- Covers a belt drive and wiring on the outside of a robot's upper arm, and keeps fingers out. Five a year.
- Datum: the lower joint's axis, on the leg's flat outer face; x forward, z along the arm.
- The leg's outline, which the cover should continue: a 49 mm radius round the datum and a 42 mm radius round the upper joint at z 230; a hollow 80 mm radius at the front (centre x 100, z 158) and a 30 mm radius at the back (centre x -39, z 156).
- The belt, its pulleys and a 10 mm wire bundle need 17 mm of height above the leg.
- M3 threads in the leg at (31, 60), (-28, 55), (12, 160) and (-56, 170), clear of the belt.
- People work beside the arm: no sharp edges or projecting heads.
- Often taken off for service.

The outline is a run of arcs with a hollow front, and five a year pay for no mould. Printing in PA12 powder gives the shape directly, with no draft and no supports to remove, and it is tough enough to come off often. It is painted.

The cover is a dish 22 mm deep with 2.5 mm walls, which leaves 19.5 mm inside for the belt and wires. Its outer edge is rounded to 5 mm and the inside to 2.5 mm, so the wall keeps its thickness round the corner.

At each thread a 9 mm boss runs down to the leg. The screw then presses on a solid column and can't bow the roof. The heads sit 3 mm deep in 6.2 mm counterbores, flush with the outside. That leaves 19 mm under the head, so M3 x 25 screws reach 6 mm into the leg.

The part in OpenSCAD (millimetres):

```openscad
// Upper cover far. The origin is on the lower joint's axis, in the middle of the arm; y points outward, and the leg's outer face, the brief's datum, is at y = 58.

$fn = 128;

UPPER_L = 230;
FORK = 50;
FORK_T = 8;
ARM_HALF = 80;
COVER_WALL = 2.5;
FAR_LEG = [[0, 0, 49], [100, 158, -80], [0, UPPER_L, 42], [-39, 156, 30]];
CLEARANCE = 3.4;    // M3
COUNTERBORE = 6.2;

FAR_COVER_SCREWS = [[31, 60], [-28, 55], [12, 160], [-56, 170]];
grip = 19;          // from the head's seat to the leg's outer face
sunk = 4;
post = 9;
y = [FORK + FORK_T, ARM_HALF];
edge = 5;
edge_steps = 10;
eps = 0.01;

// The outline that runs anticlockwise round circles [u, v, radius] and along their tangents; a negative radius is hollow.
function contour(circles, inset = 0) =
    let (
        n = len(circles),
        normals = [for (k = [0 : n - 1])
            let (d = circles[(k + 1) % n] - circles[k])
            atan2(d[1], d[0]) - acos(-d[2] / norm([d[0], d[1]]))]
    )
    [for (k = [0 : n - 1])
        let (
            c = circles[k],
            r = c[2] - inset,
            way = sign(c[2]),
            enter = normals[(k + n - 1) % n],
            sweep = (way * (normals[k] - enter) % 360 + 360) % 360,
            steps = ceil($fn * sweep / 360)
        )
        for (i = [0 : steps])
            let (angle = enter + way * sweep * i / steps)
            [c[0] + r * cos(angle), c[1] + r * sin(angle)]];

// A prism along y on the outline, drawn in (x, z), with its outer edge rounded.
module rounded_prism(circles, inset, low, high, radius) {
    levels = [
        [inset, low],
        for (i = [0 : edge_steps])
            let (a = 90 * i / edge_steps)
            [inset + radius * (1 - cos(a)), high - radius + radius * sin(a)]
    ];
    n = len(contour(circles));
    last = len(levels) - 1;
    polyhedron(
        points = [for (level = levels) for (p = contour(circles, level[0])) [p[0], level[1], p[1]]],
        faces = [
            [for (j = [n - 1 : -1 : 0]) j],
            for (i = [0 : last - 1]) for (j = [0 : n - 1])
                let (k = (j + 1) % n)
                [i * n + j, i * n + k, (i + 1) * n + k, (i + 1) * n + j],
            [for (j = [0 : n - 1]) last * n + j]
        ],
        convexity = 6
    );
}

// A cylinder along y at each screw.
module at_screws(d, low, high) {
    for (p = FAR_COVER_SCREWS)
        translate([p[0], low, p[1]])
            rotate([-90, 0, 0])
                cylinder(d = d, h = high - low);
}

module room() {
    difference() {
        rounded_prism(FAR_LEG, COVER_WALL, y[0] - eps, y[1] - COVER_WALL, edge - COVER_WALL);
        at_screws(post, y[0] - 1, y[1]);
    }
}

module cover() {
    difference() {
        rounded_prism(FAR_LEG, 0, y[0], y[1], edge);
        room();
        // Clearance holes, counterbored for the heads
        at_screws(CLEARANCE, y[0] - 1, y[0] + grip + eps);
        at_screws(COUNTERBORE, y[0] + grip, y[0] + grip + sunk);
    }
}

cover();
```
